- Sliding jaw of a spring phone holder. The user pulls it out with one hand, and springs draw it back on the phone's long edge.
- Datum: the holder body's end face, which the jaw shuts against, and the body's underside.
- The body is 29.5 mm wide, and its plate is 7 mm thick; the phone's back must clear the plate.
- Two guide rods, 3 mm, with M3 ends 6 mm long, stand 7 mm either side of the middle, 3.5 mm above the underside. They carry the jaw and the springs' pull, 18.6 N in all when open.
- Phones are 7 to 9 mm thick and must not slip out forwards when the holder stands upright. Self-adhesive foam 1 mm thick lines the contact face.
- Nothing may reach below the underside.
- Handled outdoors. 5,000 a year.

The phone's edge must be pulled in and kept from tipping out, so the jaw has a right-angled V, leaned 23 degrees inward. Its lower leg is 6 mm long and lifts the phone clear of the plate; the upper leg, 10.5 mm, hangs over as a lip. With the foam in place, square edges up to 10.3 mm thick get under it, which covers the 9 mm asked for. The V's root is rounded 2 mm so that the foam folds in without a crease.

Everything lies in one section, 9.5 mm deep and 19.4 mm high. I saw 29.5 mm lengths from a 6061-T6 extrusion, then drill, tap and anodise. The outer corners are cut back 4.5 mm and the edges rounded, for the fingers that pull.

The two M3 holes are blind, 7.6 mm deep, which gives the rods' 6 mm of thread full engagement and leaves the outer face closed.

The model, in FreeCAD:

```python
"""Holder jaw. y is measured from the middle of the shut holder, so the body's end face is at y = 25.5; the underside is at z = 0."""

from math import cos, radians, sin, tan

import FreeCAD as App
import Part
from FreeCAD import Vector

PITCH = {2.5: 0.45, 3: 0.5, 5: 0.8, 6: 1}  # metric coarse
EDGE = 0.3
HOLDER_W, HOLDER_Y, HOLDER_H, HOLDER_T, HOLDER_CORNER, HOLDER_CHAMFER = 29.5, 35, 19.4, 7, 4.5, 0.5
VEE_Y = 25.5
VEE_ANGLE = 23
VEE_LEGS = (6, 10.5)
VEE_ROUND = 2
ROD_X = 7
ROD_D = 3
ROD_HOLE_L = 7.6


def prism(points, direction):
    """The closed outline through these points, extruded along direction."""
    return Part.Face(Part.makePolygon(points + points[:1])).extrude(direction)


def tapped(d, depth):
    """The room of a blind tapped hole, down from z = 0."""
    r = (d - PITCH[d]) / 2
    down = Vector(0, 0, -1)
    bore = Part.makeCylinder(d / 2, depth, Vector(0, 0, 0), down)
    point = Part.makeCone(r, 0, r / tan(radians(59)), Vector(0, 0, -depth), down)
    return bore.fuse(point)


def plan(length, y, corner, height):
    """Seen from above: a piece of this length, whose two corners at y are cut off."""
    x = length / 2
    outline = [(-x, -y), (x, -y), (x, y - corner), (x - corner, y), (corner - x, y), (-x, y - corner)]
    return prism([Vector(px, py, 0) for px, py in outline], Vector(0, 0, height))


def vee():
    """Foot, root and lip of the square V that takes a phone's edge."""
    c, s = cos(radians(VEE_ANGLE)), sin(radians(VEE_ANGLE))
    foot = (VEE_Y, HOLDER_T)
    root = (foot[0] + VEE_LEGS[0] * c, foot[1] + VEE_LEGS[0] * s)
    tip = (root[0] - VEE_LEGS[1] * s, root[1] + VEE_LEGS[1] * c)
    return foot, root, tip


def edge_at(shape, y, z):
    return min(shape.Edges, key=lambda e: e.CenterOfMass.distanceToPoint(Vector(0, y, z)))


foot, root, tip = vee()
top = [(HOLDER_Y, HOLDER_H), (tip[0], HOLDER_H)]

profile = [(VEE_Y, 0), (HOLDER_Y, 0), *top, tip, root, foot]
jaw = prism([Vector(-HOLDER_W / 2, y, z) for y, z in profile], Vector(HOLDER_W, 0, 0))
jaw = jaw.makeFillet(VEE_ROUND, [edge_at(jaw, *root)])
jaw = jaw.makeFillet(HOLDER_CHAMFER, [edge_at(jaw, HOLDER_Y, 0), edge_at(jaw, *top[0])])
jaw = jaw.makeFillet(EDGE, [edge_at(jaw, *top[1])])
jaw = jaw.common(plan(HOLDER_W, HOLDER_Y, HOLDER_CORNER, HOLDER_H))

rod_hole = tapped(ROD_D, ROD_HOLE_L).rotated(Vector(0, 0, 0), Vector(1, 0, 0), 90)
for x in (-ROD_X, ROD_X):
    jaw = jaw.cut(rod_hole.translated(Vector(x, VEE_Y, HOLDER_T / 2)))

result = jaw
Part.show(result)
```
